Under a quadcopter's body, four arm roots and a loose central key have to be held up against the plate above. The key reaches 10 mm from the craft's centre along x and 20.5 mm along y. Eight M3 countersunk screws with 6 mm heads pass upward at (±24.8, ±13.1) and (±10, ±10) from that centre. Each arm runs out from near its inner screw, at 53.5° to x, to a rotor at (±69.5, ±89.4). When a rotor lifts with 17 N, its arm pivots on the upper plate's edge and the root presses down with up to about 130 N near the inner screw. The roots' undersides are only 3 mm above the ground on which the craft stands, and nothing may touch it. We need 2,000 a year.

Three millimetres must hold the piece and leave ground clearance, so I use 2 mm phenolic laminate and keep 1 mm of air below. It is routed like any flat plate, and the screw heads are sunk flush with 90° countersinks. These go 1.4 mm deep and leave 0.6 mm of straight hole.

Eight screws spread the load: the 130 N under each root lands beside its inner screw and hardly bends the plate. The outline has four horns that reach to about (±17.6, ±29.8) under the arms, so an arm that is hit from above finds support further out than the screws.

An 8 mm hole in the middle is smaller than the key, which therefore can't drop out.

The model, in FreeCAD:

```python
"""Brace, drawn upside down: the countersunk face at z = 2 looks to the ground, and z = 0 lies against the arms."""

import math
import FreeCAD as App
import Part
from FreeCAD import Vector

BRACE_T = 2
M3_CLEAR = 3.2
CSK_D = 6
POST_X, POST_Y = 24.8, 13.1
STACK_PITCH = 20  # the 20 x 20 pattern of compact stacks
WAIST_Y = 20.5
BRACE_EDGE = [(27, 6, 4), (29.3, 11, 4), (28.5, 19, 3), (17.6, 29.8, 1.5), (7.2, WAIST_Y, 2)]
BRACE_WINDOW = 8
CORNERS = [(-1, -1), (1, -1), (1, 1), (-1, 1)]
ARM_POSTS = [(i * POST_X, j * POST_Y) for i, j in CORNERS]
STACK_HOLES = [(i * STACK_PITCH / 2, j * STACK_PITCH / 2) for i, j in CORNERS]


def outline(corners):
    """A face through corners (u, v, radius)."""
    points, arcs, ends = [Vector(u, v, 0) for u, v, r in corners], [], []
    for k, (corner, here) in enumerate(zip(corners, points)):
        radius = corner[2]
        back = (points[k - 1] - here).normalize()
        on = (points[(k + 1) % len(points)] - here).normalize()
        half = back.getAngle(on) / 2
        reach = radius / math.tan(half)
        middle = here + (back + on).normalize() * (radius / math.sin(half) - radius)
        ends.append((here + back * reach, here + on * reach))
        arcs.append(Part.Arc(ends[-1][0], middle, ends[-1][1]).toShape())
    edges = []
    for arc, a, b in zip(arcs, ends, ends[1:] + ends[:1]):
        edges += [arc, Part.LineSegment(a[1], b[0]).toShape()]
    return Part.Face(Part.Wire(edges))


def symmetric(half):
    """The whole outline from the half on one side of the u axis."""
    return [*half, *((u, -v, r) for u, v, r in reversed(half))]


def countersunk_hole(x, y):
    """The cutter of an M3 hole with a 90 degree countersink at the top face."""
    depth = (CSK_D - M3_CLEAR) / 2
    hole = Part.makeCylinder(M3_CLEAR / 2, BRACE_T, Vector(x, y, 0))
    sink = Part.makeCone(M3_CLEAR / 2, CSK_D / 2, depth, Vector(x, y, BRACE_T - depth))
    return hole.fuse(sink)


half = [*BRACE_EDGE, *((-u, v, r) for u, v, r in reversed(BRACE_EDGE))]
brace = outline(symmetric(half)).extrude(Vector(0, 0, BRACE_T))
brace = brace.cut(Part.makeCylinder(BRACE_WINDOW / 2, BRACE_T))
for x, y in ARM_POSTS + STACK_HOLES:
    brace = brace.cut(countersunk_hole(x, y))

result = brace.removeSplitter()
Part.show(result)
```
